Four of these hang under two slotted beams, one at each end of each linear guide, and stop a gantry bridge; 160 are needed a year. The slot is 8.2 mm wide and takes M6 nuts. Measured from the beam's face and the slot's centre line, a buffer with an M4 stud 5 mm long must meet the bridge's carriage on the centre line, 34 mm down. The two front ones also hold an idler's axle: an M6 stud, 10 mm long, that enters from below, 12 mm toward the middle of the machine, against a seat 44 mm down. The belt runs 62 mm down and pulls with up to 280 N along the slot, toward the bridge. Behind the buffer's seat there are 30 mm of room.

I want one piece for all four places, so the axle's M6 thread is there twice, 12 mm to either side of the middle. The body is milled from 6061 bar: 40 wide, 28 long and 44 high, which puts its underside at the axle's seat.

The belt tips the bracket with 280 N x 62 mm = 17.4 N m. Over the 14 mm from the screw to the edge that adds about 1,240 N to one M6 screw through the middle, which is a modest load for it. The belt also twists the bracket with 280 N x 12 mm = 3.4 N m. A tongue 8 mm wide and 1.5 high, along the whole length, keys in the slot against that.

The M4 thread for the buffer is 6.5 mm deep and its drill stops short of the screw's hole. Both flanks of the tongue are cut from one zero, so the piece can be turned round.

CAD program (CadQuery, mm):

```python
"""End bracket. Hangs at an end of a Y rail, keyed in the slot: buffer and corner idler. +y faces the bridge."""

import cadquery as cq

SIDES = (-1, 1)
PITCH = {3: 0.5, 4: 0.7, 5: 0.8, 6: 1.0, 8: 1.25, 10: 1.5}
CLEAR = {3: 3.4, 4: 4.5, 5: 5.5, 6: 6.6, 8: 9}
GRID = 40
WIDTH = 860
SIDE_X = WIDTH / 2
GUIDE_X = SIDE_X - 1.5 * GRID
BUFFER_THREAD = 6.5
BRACKET_W, BRACKET_L, BRACKET_H, BRACKET_TONGUE, BRACKET_BUFFER_Z = 40, 28, 44, (8, 1.5), -34
BELT_X = 346
IDLER_R = 12
AXLE_STUD = 10
CORNER_IDLER_X = BELT_X + IDLER_R


def tap(body, d, depth, face, origin, spots=((0, 0),)):
    """Blind threads, with the tap drill three pitches deeper."""
    body = body.faces(face).workplane(origin=origin).pushPoints(spots).hole(d, depth)
    return (
        body.faces(face)
        .workplane(origin=origin)
        .pushPoints(spots)
        .hole(round(d - PITCH[d], 1), depth + 3 * PITCH[d])
    )


offset = GUIDE_X - CORNER_IDLER_X
tongue = cq.Workplane("XY").box(BRACKET_TONGUE[0], BRACKET_L, BRACKET_TONGUE[1], centered=(True, True, False))
bracket = (
    cq.Workplane("XY", origin=(0, 0, -BRACKET_H))
    .box(BRACKET_W, BRACKET_L, BRACKET_H, centered=(True, True, False))
    .edges("|Z")
    .fillet(2)
    .union(tongue)
    .faces("<Z")
    .workplane(origin=(0, 0, -BRACKET_H))
    .hole(CLEAR[6])
)
bracket = tap(bracket, 6, AXLE_STUD + 2, "<Z", (0, 0, -BRACKET_H), [(s * offset, 0) for s in SIDES])
bracket = tap(bracket, 4, BUFFER_THREAD, ">Y", (0, BRACKET_L / 2, BRACKET_BUFFER_Z))

result = bracket
```
